Dust and splash water have to stay out of a small steel electronics box that is opened now and then for service. The seal lies between its wall and its lid.

- Wall: a rectangular frame, 180 x 140 mm outside, 4 mm thick, with outer corners of 8 mm radius. Its top edge is sawn.
- Lid: flat, 184 x 144 mm with 10 mm corners. It rests on four posts, which hold it 3.4 mm above the wall whatever the screws' torque.
- The posts are hexagons, 8 mm across flats, centred at 152 x 112 mm spacing inside the frame.
- The box is on a moving machine indoors, and the seal must not wander as the lid goes on.
- We need 600 a year.

The gap is fixed at 3.4 mm, so the free thickness sets the squeeze. With 5 mm of closed-cell foam it is 1.6 mm, or about a third, enough to follow a sawn edge without pressing the foam flat for good.

The outline is the lid's own, 184 x 144 mm with 10 mm corners, so the gasket can be lined up with the lid by eye. The window is 166 x 126 mm. That makes a band 9 mm wide, which overlaps the 4 mm wall by 2 mm outside and 3 mm inside, and small shifts do not open a leak. The posts' outermost corners still clear the window by about 2 mm.

It is a flat ring without screw holes, cut from sheet in one stroke on a steel-rule die.

A loose ring can wander as the lid goes on: it can slide 2 to 3 mm before it meets the posts, and its long sides can bow further between them. So the foam has one self-adhesive face, and the ring is stuck to the underside of the lid before the box is closed. At a service it comes off and goes back on with the lid.

CAD program (CadQuery, mm):

```python
"""Box gasket."""

import cadquery as cq

WINDOW_R = 3
BOX_L = 180
BOX_W = 140
T = 5
OUTLINE_R = 10

# foam with one self-adhesive face, which sticks to the lid
plate = cq.Workplane("XY").rect(BOX_L + 4, BOX_W + 4).extrude(T).edges("|Z").fillet(OUTLINE_R)
window = cq.Workplane("XY").rect(BOX_L - 14, BOX_W - 14).extrude(T).edges("|Z").fillet(WINDOW_R)

result = plate.cut(window)
```
